An air gripper's swinging jaw carries the user's finger. Datum: pivot axis at mid-thickness, x outward, y back, jaw pointing forward when parallel.

- Turns on a 2.97 mm pin, from 2° past parallel to 90° outward, in a 6.0 mm slot.
- A 2.47 mm drive pin moves along x = −4.7 mm: y 5.2 shut, 4.3 parallel, −4.9 open. It pulls back with 25.7 N and must give 0.32 N m at parallel. The fork that carries it has 6.1 mm between its legs, and a web that follows 5.3 mm behind the pin's axis.
- A fixed cover stands 3.5 mm behind the pivot.
- The housing's front face is 8 mm ahead of the pivot; the finger sits beyond it.
- Finger: two M3 screws 10 mm apart, 2.5 mm dowel between, from either side. Gripping face at x = −2.5 mm.
- Static load: 23.5 N along the jaw, 0.55 N m about any axis; opening jolt 0.85 kN at the pin.
- Five million greased cycles; 2,000 jaws a year.

The drive pin's path and the torque settle the cam. A straight slot 15° off the stroke puts the pin 5.37 mm along it from the foot of the pivot's perpendicular. With a friction of 0.1 the pin presses with 25.7 / (sin 15° + 0.1 cos 15°) = 72 N, giving 0.39 N m.

The slot is 2.57 mm wide. Its 0.1 mm of play lies on the flank that opens, so the gripping flank sets the finger's position. About 1.8 mm of steel stands between slot and pivot bore.

I mill the jaw from flat 16MnCr5 bar and drill and tap it soft. Only the lobe is case-hardened, against wear in slot and pivot; then the sides and bore are ground. The heel has a radius of 3.2 mm and passes the cover by 0.3 mm. As the jaw opens, its nose passes the fork's web by only 0.09 mm, about 17° from parallel, so neither nose nor slot may come out oversize. The arm is 5.7 × 5.92 mm and sees about 37 MPa at a finger screw under the static load. The opening jolt is harder: 0.85 kN on a lever of 5.86 mm is 5.0 N m about the pivot, so up to 315 MPa there. Quenched with the lobe, the arm's core yields only at about 600 MPa. But neither this section nor the 1.3 mm wall round the slot's end is proven for five million jolts: cycle both with the heaviest finger before release.

The model, in OpenSCAD:

```openscad
// Jaw.

$fn = 96;
eps = 0.01;

HOLE_MOUTH = 0.2;
PIVOT_X = 11.5;
PIVOT_D = 3;  // not 2.5: the smallest bore that can be ground in the hardened jaw
GRIP_GAP = 18;
JAW_REACH = 25.2;
JAW_T = 5.92;
JAW_EDGE = 0.25;
HEEL_R = 3.2;
LOBE_R = 8.6;
ROOT_R = 1.1;
FINGER_Y = -17.4;
FINGER_PITCH = 5;
FINGER_THREAD = 3;
FINGER_MOUTH = 0.3;
FINGER_DOWEL = 2.52;  // a slip fit for a 2.5 m6 dowel, from an oversize reamer
CAM_LEVER = 4.7;  // drive pin from the pivot
CAM_BACK = 4.3;
CAM_SLOPE = 15;  // the slot's angle to the stroke
CAM_INNER = 2.45;  // the slot's ends from the pin with the jaws parallel
CAM_OUTER = 0.9;
CAM_PLAY = 0.1;  // all on the flank that opens; the hardened slot is too narrow to be ground to a close fit
NOSE_R = 2.6;
WAIST_R = 2.1;
DRIVE_D = 2.5;
PIN_PLAY = 0.03;
SIDES = [1, -1];
CAM_WAY = [-sin(CAM_SLOPE), cos(CAM_SLOPE)];
CAM_W = DRIVE_D - PIN_PLAY + CAM_PLAY;  // the slot's width
CAM_GRIP = [cos(CAM_SLOPE), sin(CAM_SLOPE)];  // the way to the flank that grips
CAM_ENDS = [for (along = [-CAM_INNER, CAM_OUTER])
    [-CAM_LEVER, CAM_BACK] - CAM_GRIP * CAM_PLAY / 2 + CAM_WAY * along];
JAW_INNER = GRIP_GAP / 2 - PIVOT_X;

// Points of an arc; first = 1 leaves out the start, where the arc before ends on it
function arc(centre, r, from, to, first = 0) =
    let (n = ceil($fn * abs(to - from) / 360))
    [for (i = [first:n])
        let (a = from + (to - from) * i / n)
        centre + r * [cos(a), sin(a)]];

// Arm, lobe, the nose round the end of the cam slot, and the heel, clockwise
function jaw_outline(inset = 0) =
    let (
        nose = CAM_ENDS[1],
        flank = atan2(nose.y, nose.x) + acos((LOBE_R - NOSE_R) / norm(nose)),
        // centres of the fillets at the root of the arm and at the waist
        root_x = JAW_INNER - ROOT_R,
        root = [root_x, -sqrt(pow(LOBE_R + ROOT_R, 2) - pow(root_x, 2))],
        root_angle = atan2(-root.y, -root.x),
        beside = nose * CAM_GRIP + NOSE_R + WAIST_R,
        waist = CAM_GRIP * beside + CAM_WAY * sqrt(pow(HEEL_R + WAIST_R, 2) - pow(beside, 2)),
        waist_angle = atan2(waist.y, waist.x),
        corner = JAW_EDGE + inset * tan(22.5)
    )
    concat(
        [
            [HEEL_R - inset, -JAW_REACH + corner],
            [HEEL_R - corner, -JAW_REACH + inset],
            [JAW_INNER + corner, -JAW_REACH + inset],
            [JAW_INNER + inset, -JAW_REACH + corner]
        ],
        arc(root, ROOT_R + inset, 0, root_angle),
        arc([0, 0], LOBE_R - inset, root_angle + 180, flank, first = 1),
        arc(nose, NOSE_R - inset, flank, CAM_SLOPE),
        arc(waist, WAIST_R + inset, CAM_SLOPE + 180, waist_angle + 180),
        arc([0, 0], HEEL_R - inset, waist_angle, 0, first = 1)
    );

// The outline at full thickness, chamfered all round on both faces
module blank() {
    levels = [
        [-JAW_T / 2, JAW_EDGE],
        [-JAW_T / 2 + JAW_EDGE, 0],
        [JAW_T / 2 - JAW_EDGE, 0],
        [JAW_T / 2, JAW_EDGE]
    ];
    n = len(jaw_outline());
    polyhedron(
        points = [for (l = levels) for (p = jaw_outline(l[1])) [p.x, p.y, l[0]]],
        faces = concat(
            [[for (i = [n - 1:-1:0]) i]],
            [for (k = [0:2]) for (i = [0:n - 1])
                let (a = k * n + i, b = k * n + (i + 1) % n)
                for (triangle = [[a, b, b + n], [a, b + n, a + n]])
                    triangle],
            [[for (i = [0:n - 1]) 3 * n + i]]
        ),
        convexity = 6
    );
}

// Through hole with a 90 degree countersink at both ends
module sunk(d, length, mouth) {
    r = d / 2;
    end = length / 2;
    rotate_extrude()
        polygon([
            [0, -end - eps],
            [r + mouth + eps, -end - eps],
            [r, -end + mouth],
            [r, end - mouth],
            [r + mouth + eps, end + eps],
            [0, end + eps]
        ]);
}

module across_arm(y) {
    translate([(HEEL_R + JAW_INNER) / 2, y, 0])
        rotate([0, 90, 0])
            children();
}

module jaw() {
    difference() {
        blank();

        // Cam slot
        linear_extrude(height = JAW_T + 2 * eps, center = true)
            hull()
                for (p = CAM_ENDS)
                    translate(p) circle(d = CAM_W);

        // Pivot
        sunk(PIVOT_D, JAW_T, HOLE_MOUTH);

        // A finger is held by two screws and located by a dowel
        for (s = SIDES)
            across_arm(FINGER_Y + s * FINGER_PITCH)
                sunk(FINGER_THREAD, HEEL_R - JAW_INNER, FINGER_MOUTH);
        across_arm(FINGER_Y)
            sunk(FINGER_DOWEL, HEEL_R - JAW_INNER, FINGER_MOUTH);
    }
}

jaw();
```
